This closes the cable duct on the side of a robot's turret and carries the welding cable's socket. Coordinates are (x, z) in mm on the duct's flat face: x from the turret's axis, z from the floor.

- Opening: x −72 to 153, z 182 to 274, with a sloping, rounded right end. Five M5 threads in the casting at (−69, 238), (−68, 186), (104, 188), (148, 232), (50, 268).
- Socket: two M5 fixings at (44, 192) and (44, 208). Its body, 26 mm thick, lies along z = 200 and ends at x = −128. The plug goes in square to the face, at (−108, 200).
- A steel strap guard, 2.5 mm thick, bends round that end: centre (−118, 198), outer radius 28.5. Its lower leg rises at 5° to x = −16, its upper leg at 24° to x = −55. It is to be carried by this part.
- Cable clamp: one M5 fixing at (38, 256).
- The turret's rim reaches up to z = 172 for x within ±44, and to 167 from ±54 to ±75. Below the duct's milled face an unmilled step of the casting stands 3 mm proud, up to z = 173, from x = −77 to 100.

Expect spatter, and a plug twisted in by hand. The back is out of reach once fitted. 800 a year.

One flat sheet can close the duct and back up the plug. I extend the left end past the opening as a rounded tongue of 31 mm radius about the guard's centre, which leaves a 2.5 mm ledge outside the bend for its weld. Along the strap's lower leg the ledge runs out: from x = −86 to −54 the leg overhangs the sheet's edge by up to 1.3 mm, and is welded from inside. The whole piece is about 310 mm long.

2.5 mm DC01 is stiff enough to take the plug by hand and welds easily; powder coat protects it. Laser cutting gives the outline and all the holes in one pass.

The lower edge runs at z = 175, 2 mm clear of the casting's step, and starts to slope down toward the tongue near the step's left end. A step up to z = 173 leaves the sheet only 0.7 mm there, and the strap's lower leg nothing: the leg touches the step's corner at (−77, 173), which stands 0.5 mm above the sheet's front, and the cover may not seat. So I ask the turret's designer to mill the duct's face down to z = 171 to the left of x = −55, where the turret's rim stays below at z = 167. The sheet then has 2.7 mm at the step's left end. The strap's underside has 173.0 − 171 = 2.0 mm at x = −77, and 174.9 − 173 = 1.9 mm at x = −55, where the full step begins. The cover fits only turrets that are milled so. The upper and right edges follow the duct's sloping end.

Five 5.5 mm holes meet the casting's threads. Since nobody can hold a nut behind the sheet, the socket's two fixings and the clamp's get 7 mm holes that locate M5 weld nuts.

The part in build123d (millimetres):

```python
"""Duct cover. The brief's x and z are drawn as x and y; the back, which lies on the duct's face, is at z = 0."""

import math
from collections import namedtuple
from build123d import *

X, Y, Z = Vector(1, 0, 0), Vector(0, 1, 0), Vector(0, 0, 1)
CUT = Mode.SUBTRACT
Holes = namedtuple("Holes", "name at out d depth kind through head pitch", defaults=("drill", False, None, None))  # head: counterbore above at
Seat = namedtuple("Seat", "name at out d high fit back", defaults=(False, 0))  # at: middle of its floor; back: the bore through which it is cut from behind
Flat = namedtuple("Flat", "name level out outline high")  # a milled face or window
Clip = namedtuple("Clip", "d at out toward sleeve", defaults=(None,))  # at: under its screw; toward: from the screw to the cable; sleeve: how far one stands off its middle
Nut = namedtuple("Nut", "flats high hole")
Servo = namedtuple("Servo", "watts torque side flange body cap_d cap pilot pilot_h circle screw shaft shaft_l grams")


def polar(r, angle, about=(0, 0)):
    return about[0] + r * math.cos(math.radians(angle)), about[1] + r * math.sin(math.radians(angle))


def even(count, start=0):
    return [start + 360 * k / count for k in range(count)]


def circle(d, angles, about=(0, 0)):
    return [polar(d / 2, a, about) for a in angles]


def plane(axis, level):
    """The sketch plane across an axis; its coordinates are (y, z), (x, z) or (x, y)."""
    return Plane.YZ.offset(level) if axis.X else Plane.XZ.offset(-level) if axis.Y else Plane.XY.offset(level)


def on(axis, level, points):
    return [plane(axis, level).from_local_coords(p) for p in points]


def corners(*points):
    """An outline from corners (u, v, radius), anticlockwise. An outline is the list of circles that it wraps; hollow ones have a negative radius."""
    wraps = []
    for before, (u, v, r), after in zip(points[-1:] + points[:-1], points, points[1:] + points[:1]):
        a, b = (Vector(u, v) - Vector(before[:2])).normalized(), (Vector(after[:2]) - Vector(u, v)).normalized()
        r = math.copysign(r, a.cross(b).Z)
        centre = Vector(u, v) + Z.cross(a + b) * (r / (1 + a.dot(b)))
        wraps.append((centre.X, centre.Y, r))
    return wraps


def box(u0, u1, v0, v1, r=0):
    return corners((u0, v0, r), (u1, v0, r), (u1, v1, r), (u0, v1, r))


def grown(outline, by):
    return [(u, v, r + by) for u, v, r in outline]


def moved(outline, to, angle=0):
    return [(*polar(math.hypot(u, v), math.degrees(math.atan2(v, u)) + angle, to), *r) for u, v, *r in outline]


def clip_screws(clip):
    """Along x and z. A clamp round a sleeve has a screw on each side."""
    far = clip.at + clip.toward.normalized() * (clip.d + 2 * CLIP_REACH)
    return [(at.X, at.Z) for at in [clip.at] + [far] * (clip.sleeve is not None)]


PITCH = {2.5: 0.45, 3: 0.5, 4: 0.7, 5: 0.8, 6: 1, 8: 1.25, 10: 1.5}
WELD_NUT = {5: Nut(10, 4, 7)}  # DIN 929
LEAD_IN = 0.5
DRILL_POINT = 140
MOTOR = {
    1: Servo(1500, 4.8, 130, 12, 92, 84, 92, 110, 6, 145, 8, 22, 32, 7200),
    2: Servo(2000, 6.4, 130, 12, 112, 88, 62, 110, 6, 145, 8, 22, 32, 8400),
    3: Servo(1000, 3.2, 80, 8, 96, 58, 38, 70, 3, 90, 6, 16, 32, 3500),
    4: Servo(400, 1.27, 60, 8, 98, 46, 56, 50, 3, 70, 4, 14, 30, 1700),
    5: Servo(200, 0.64, 60, 8, 62, 54, 34, 50, 3, 70, 4, 11, 28, 1200),
    6: Servo(100, 0.32, 40, 8, 62, 38, 34, 30, 2.5, 46, 3, 8, 25, 620),
}
MOTOR_PLATE_T = 3
MOTOR_PLATE = {60: box(-44, 44, -31, 31, 13), 40: box(-34, 34, -21, 21, 6)}  # by the motor's side
MOTOR_PLATE_SLOTS = {60: [(u, v) for u in (-38, 38) for v in (-13, 13)], 40: [(u, v) for u in (-28, 28) for v in (-13, 13)]}
BELT_TRAVEL = 3
CLIP_REACH = 9
HOSE_D = 14
HOSE_SPACER = 12
BOX_SPACER = 30
WRAP_D = 18
PLATE_T = 2.5  # black covers
BASE_REAR = -235
CONNECTOR_PLATE = box(-73, 73, 2, 121, 6)
CONNECTOR_PLATE_BOLTS = [(y, z) for y in (-66, 66) for z in (9, 113)]
PANEL_T, POWER_AT, SIGNAL_AT, FEED_AT, GAS_AT, CELL_AT = 4, (-14.5, 36), (54, 36), (54, 66), (31, 70), (42, 96)
POWER_BODY, POWER_BOLTS = box(-40.5, 40.5, -17, 17, 2), [(u, v) for u in (-51.5, 51.5) for v in (-16, 16)]  # size 16 B to EN 175301-801
SIGNAL_BODY, SIGNAL_BOLTS = 17, [(u, v) for u in (-8, 8) for v in (-8, 8)]  # M17 flange socket
GAS_THREAD = 14
CELL_THREAD = 20
TONGUE_Z = 13  # it carries the earth bar and the harness's first clip, which come out with the connector plate
TONGUE = corners((BASE_REAR, -14, 0), (-126, -14, 5), (-126, 28, 5), (-156, 28, 5), (-156, 47, 3), (BASE_REAR, 47, 0))
BAR_AT = (-195, 40)
BAR_BOLTS = [(-33, 0), (33, 0)]
BOARD_AT = (-20, 83)
BOARD_HOLES = [(u, v) for u in (-33, 33) for v in (-20, 20)]
BASE_COVER_R = 142
BASE_COVER_T = 2
BASE_COVER_BOLTS = circle(275, even(4, 45))
BASE_CLIP = Clip(20, Vector(-135, 19, TONGUE_Z + PANEL_T), Z, -Y)
DUCT_Y = -155
DUCT_BOLTS = [(-69, 238), (-68, 186), (104, 188), (148, 232), (50, 268)]
GUARD_END = (-118, 198)
GUARD_R = 26
DUCT_COVER = [(*GUARD_END, GUARD_R + 5), *corners((-118, 166, 0), (-70, 175, 30), (103, 175, 6), (154, 206, 25), (161, 244, 25), (136, 275, 25), (88, 282, 60), (-40, 267, 30), (-130, 226, 0))[1:-1]]
TERMINAL_AT, TERMINAL_BOLTS = (22, 200), [(22, -8), (22, 8)]
DUCT_HOSE_CLIP = Clip(HOSE_D, Vector(38, DUCT_Y - PLATE_T - HOSE_SPACER, 256), -Y, -X)
ARM_OUTER = -137
ARM_COVER = corners((-98, 104, 5), (38, 118, 5), (38, 436, 5), (-98, 450, 5))
ARM_COVER_BOLTS = [(31, 128), (31, 277), (31, 426), (-88, 118), (-88, 277), (-88, 438)]
ARM_HOSE_CLIPS = [Clip(WRAP_D, Vector(x, ARM_OUTER - PLATE_T - HOSE_SPACER, z), -Y, -X, sleeve) for x, z, sleeve in ((-8, 146, -11), (-18, 418, 11))]
BOX_Y = -112
CABLE_BOX = corners((105, 118, 12), (215, 118, 22), (215, 277, 10), (105, 277, 10))
BOX_BOLTS = [(113, 150), (204, 130), (207, 269), (113, 269)]
BOX_HOSE_CLIP = Clip(WRAP_D, Vector(184, BOX_Y - PLATE_T - BOX_SPACER, 140), -Y, Vector(-0.9, 0, 0.45), 0)
FEED_THROUGH_AT, FEED_THROUGH_ANGLE, FEED_THROUGH_BOLTS = (135, 251), -50, [(8, 20), (13, -18)]
HUMP = corners((-426, 46, 20), (-234, 46, 20), (-234, 130, 20), (-426, 130, 20))
LID_BOLTS, LID_T = [(-415, 57), (-415, 119), (-245, 57), (-245, 119), (-318, 53), (-318, 123)], 2
WINDOW_COVER = corners((-404, -17, 3), (-326, -17, 3), (-318, 9, 3), (-404, 9, 3))
WINDOW_BOLTS, WINDOW_T = [(-398, -4), (-329, -4)], 1.5
MARK_PLATE = corners((-420, -33, 1), (-402, -33, 1), (-402, -23, 1), (-411, -23, 1), (-411, 20, 1), (-420, 20, 5))


def arcs(outline):
    """The arcs (start, end, centre, signed radius) of an outline; straight lines join them."""
    normals = []
    for (u0, v0, r0), (u1, v1, r1) in zip(outline, outline[1:] + outline[:1]):
        angle = math.atan2(v1 - v0, u1 - u0) - math.acos((r0 - r1) / math.hypot(u1 - u0, v1 - v0))
        normals.append(Vector(math.cos(angle), math.sin(angle)))
    return [(Vector(u, v) + a * r, Vector(u, v) + b * r, Vector(u, v), r) for (u, v, r), a, b in zip(outline, normals[-1:] + normals[:-1], normals)]


def sketch(outline):
    if len(outline) == 1:
        return Face(Wire.make_circle(outline[0][2], Plane(outline[0][:2])))
    edges, bends = [], arcs(outline)
    for (start, end, centre, r), following in zip(bends, bends[1:] + bends[:1]):
        if r:
            edges.append(Edge.make_tangent_arc(start, Z.cross(start - centre) / r, end))
        edges.append(Edge.make_line(end, following[0]))
    return Face(Wire(edges))


def prism(outline, axis, start, end, draft=0, edge=0, to=None):
    """An outline drawn out along an axis; it narrows by the draft, or to a second outline, and its far rim has the radius edge."""
    first = plane(axis, start) * sketch(outline)
    if draft or to:
        last = plane(axis, end) * sketch(to or grown(outline, -abs(end - start) * math.tan(math.radians(draft))))
        solid = Solid.make_loft([first.outer_wire(), last.outer_wire()], ruled=True)
    else:
        solid = Solid.extrude(first, plane(axis, end).origin - plane(axis, start).origin)
    return solid.fillet(edge, [e for e in solid.edges() if abs(plane(axis, end).to_local_coords(e @ 0.5).Z) < 1e-4]) if edge else solid


def pad(outline, axis, start, end, draft=0, edge=0):
    add(prism(outline, axis, start, end, draft, edge))


def pocket(outline, axis, start, end, draft=0, edge=0):
    add(prism(outline, axis, start, end, draft, edge), mode=CUT)


def bosses(points, d, axis, start, end, draft=0, edge=0, mode=Mode.ADD):
    add([prism([(*p, d / 2)], axis, start, end, draft, edge) for p in points], mode=mode)


def pierce(points, d, axis, start, end):
    bosses(points, d, axis, start, end, mode=CUT)


def frame(at, z, x=None):
    x = x or (Z if z.X and z.Y else Y if z.X else X)
    return Plane(at, x_dir=x, z_dir=z).location


def revolved(profile, at=(0, 0, 0), axis=Z):
    """A profile of corners (radius, height[, fillet]) turned about an axis."""
    section = Plane.XZ * sketch(corners(*[(*p, 0)[:3] for p in profile]))
    return frame(at, axis) * Solid.revolve(section, 360, Axis.Z)


def point_length(d):
    return d / 2 / math.tan(math.radians(DRILL_POINT / 2))


def drilled(holes):
    """The drill's diameter and its depth at full diameter."""
    if holes.kind == "tap":
        pitch = holes.pitch or PITCH[holes.d]
        return round(holes.d - pitch + 0.01, 1), holes.depth + (3.5 if holes.through else 2) * pitch
    return (holes.d - (0.5 if holes.d > 13 else 0.2), holes.depth + 1) if holes.kind == "ream" else (holes.d, holes.depth + 0.15 * holes.through)


def removed(cut):
    """The solids that a machined feature takes away."""
    if isinstance(cut, Flat):
        return [prism(cut.outline, cut.out, cut.level, cut.level + cut.high * sum(cut.out))]
    r = cut.d / 2
    if isinstance(cut, Seat):
        mouth = [(r, cut.high - LEAD_IN), (r + LEAD_IN, cut.high), (r + LEAD_IN, cut.high + 0.2), (0, cut.high + 0.2)] if cut.fit and cut.d > 20 else [(r, cut.high), (0, cut.high)]
        return [revolved([(0, 0), (r, 0), *mouth], cut.at, cut.out)]
    d, depth = drilled(cut)
    full = depth - 1.5 * (cut.pitch or PITCH[cut.d]) if cut.kind == "tap" and cut.through else cut.depth
    profile = [(0, -depth - point_length(d)), (d / 2, -depth)] + ([(d / 2, -full), (r, -full)] if d < cut.d else [])
    profile += [(r, 0), (cut.head[0] / 2, 0), (cut.head[0] / 2, cut.head[1]), (0, cut.head[1])] if cut.head else [(r, 0.2), (0, 0.2)]
    return [revolved(profile, at, cut.out) for at in cut.at]


def machine(*cuts):
    if cuts:
        add([solid for cut in cuts for solid in removed(cut)], mode=CUT)


def flat_piece(outline, thickness, holes=(), windows=(), cuts=()):
    """A laser-cut plate; holes are (points, diameter)."""
    with BuildPart() as plate:
        pad(outline, Z, 0, thickness)
        for points, d in holes:
            pierce(points, d, Z, 0, thickness)
        for window in windows:
            pocket(window, Z, 0, thickness)
        machine(*cuts)
    return plate.part


COVER_NUTS = {
    "Duct cover": [(DUCT_HOSE_CLIP.at.X, DUCT_HOSE_CLIP.at.Z), *moved(TERMINAL_BOLTS, TERMINAL_AT)],
    "Arm cover": [p for clip in ARM_HOSE_CLIPS for p in clip_screws(clip)],
    "Box cover": [*clip_screws(BOX_HOSE_CLIP), *moved(FEED_THROUGH_BOLTS, FEED_THROUGH_AT, FEED_THROUGH_ANGLE)],
}


def motor_plate(side, motor):
    slots = [[(u - BELT_TRAVEL / 2, v, 2.25), (u + BELT_TRAVEL / 2, v, 2.25)] for u, v in MOTOR_PLATE_SLOTS[side]]
    return MOTOR_PLATE[side], MOTOR_PLATE_T, [([(0, 0)], motor.pilot + 0.3), (circle(motor.circle, even(4, 45)), motor.screw + 0.5)], slots, []


PLATES = {  # outline, thickness, holes, windows, drilled holes
    "connector_plate": (CONNECTOR_PLATE, PANEL_T, [(CONNECTOR_PLATE_BOLTS, 5.5), ([SIGNAL_AT, FEED_AT], SIGNAL_BODY + 0.3)], [moved(grown(POWER_BODY, 0.5), POWER_AT)],
                        [Holes("board holes", on(Z, PANEL_T, moved(BOARD_HOLES, BOARD_AT)), Z, 3.4, PANEL_T, through=True),
                         Holes("power socket threads", on(Z, PANEL_T, moved(POWER_BOLTS, POWER_AT)), Z, 4, PANEL_T, "tap", True),
                         Holes("round socket threads", on(Z, PANEL_T, moved(SIGNAL_BOLTS, SIGNAL_AT) + moved(SIGNAL_BOLTS, FEED_AT)), Z, 2.5, PANEL_T, "tap", True),
                         Holes("gas union thread", on(Z, PANEL_T, [GAS_AT]), Z, GAS_THREAD, PANEL_T, "tap", True, pitch=1),
                         Holes("battery holder thread", on(Z, PANEL_T, [CELL_AT]), Z, CELL_THREAD, PANEL_T, "tap", True, pitch=1)]),
    "base_cover": ([(0, 0, BASE_COVER_R)], BASE_COVER_T, [(BASE_COVER_BOLTS, 4.5)], [], []),
    "clip_tongue": (TONGUE, PANEL_T, [], [], [Holes("clip and bar threads", [BASE_CLIP.at - Z * TONGUE_Z, *on(Z, PANEL_T, moved(BAR_BOLTS, BAR_AT))], Z, 5, PANEL_T, "tap", True)]),
    "duct_cover": (DUCT_COVER, PLATE_T, [(DUCT_BOLTS, 5.5), (COVER_NUTS["Duct cover"], WELD_NUT[5].hole)], [], []),
    "arm_cover": (ARM_COVER, PLATE_T, [(ARM_COVER_BOLTS, 5.5), (COVER_NUTS["Arm cover"], WELD_NUT[5].hole)], [], []),
    "box_cover": (grown(CABLE_BOX, -1.5), PLATE_T, [(BOX_BOLTS, 5.5), ([FEED_THROUGH_AT], 20.5), (COVER_NUTS["Box cover"], WELD_NUT[5].hole)], [], []),
    "motor_lid": (grown(HUMP, -1.5), LID_T, [(LID_BOLTS, 4.5)], [], []),
    "window_cover": (WINDOW_COVER, WINDOW_T, [(WINDOW_BOLTS, 3.4)], [], []),
    "zero_mark_plate": (MARK_PLATE, WINDOW_T, [], [], []),
    "large_motor_plate": motor_plate(60, MOTOR[5]),
    "small_motor_plate": motor_plate(40, MOTOR[6]),
}

result = flat_piece(*PLATES['duct_cover'])
```
